We need 15 of these a year, three for each wheeled exhibit. They are the crosswise members at the top of its welded steel cabinet, and each closes the 544 mm between front and back members.

Take the middle of the top face as datum; a sheet-metal table top lies on it. At the cabinet's two ends the table's folded edge hangs down outside to 39.5 mm below datum. An end panel begins just under that edge. Its three 4.2 mm tapping screws enter 49.5 mm below datum, at the middle and 200 mm to either side.

Two 25 mm square tubes are welded to one side of the left and middle ones, tops level, 122 and 198 mm in front of the middle. Allow 380 N down at mid-length. One design must serve the left end, the right end and the middle.

The screws settle the height. A tube 40 mm high would end 9.5 mm above them, so I take 40 x 60 mm rectangular tube, upright, which leaves 10.5 mm of wall below the screw line.

Strength is no issue: 380 N x 544 mm / 4 over 4,800 mm³ gives 11 MPa, so a 1.5 mm wall is enough. It also takes tapping screws directly.

The three 3.3 mm pilot holes go through both walls. Whichever side faces outward, the panel finds its holes, and one part serves both ends; in the middle position they stay empty.

S235 welds readily to the rest of the frame. The rail is sawn square to 544 mm, drilled, welded in and powder coated with the frame.

CAD program (FreeCAD, mm):

```python
"""Top cross rail, drawn about the middle of the tube: Z runs along the rail and Y is up, so the brief's datum lies at Y = 30."""

import FreeCAD as App
import Part
from FreeCAD import Vector

RIGHT = Vector(1, 0, 0)
SHEET_PILOT = 3.3
DECK_Z = 640
DECK_T = 1.52
FRAME_W = 624
TUBE = 40
TOP_TUBE = 60
TUBE_WALL = 1.5
TUBE_R = 3
FRAME_TOP = DECK_Z - DECK_T
CROSS_L = FRAME_W - 2 * TUBE
TOP_RAIL_Z = FRAME_TOP - TOP_TUBE / 2
STUD_Z = (99, 345, 589)
SIDE_SCREW_Y = (-200, 0, 200)


def drill(body, places, d, depth):
    holes = [Part.makeCylinder(d / 2, depth, place, RIGHT * -1) for place in places]
    return body.cut(holes)


def rounded_bar(w, h, z0, z1, r):
    bar = Part.makeBox(w, h, z1 - z0, Vector(-w / 2, -h / 2, z0))
    corners = [e for e in bar.Edges if e.BoundBox.ZLength > (z1 - z0) / 2]
    return bar.makeFillet(r, corners)


def tube(w, h, z0, z1, wall=TUBE_WALL):
    outer = rounded_bar(w, h, z0, z1, TUBE_R)
    inner = rounded_bar(w - 2 * wall, h - 2 * wall, z0, z1, TUBE_R - wall)
    return outer.cut(inner)


height = TOP_TUBE
screw_h = STUD_Z[2] - TOP_RAIL_Z

rail = tube(TUBE, height, -CROSS_L / 2, CROSS_L / 2)
rail = drill(rail, [Vector(TUBE / 2, screw_h, y) for y in SIDE_SCREW_Y], SHEET_PILOT, TUBE)

result = rail
Part.show(result)
```
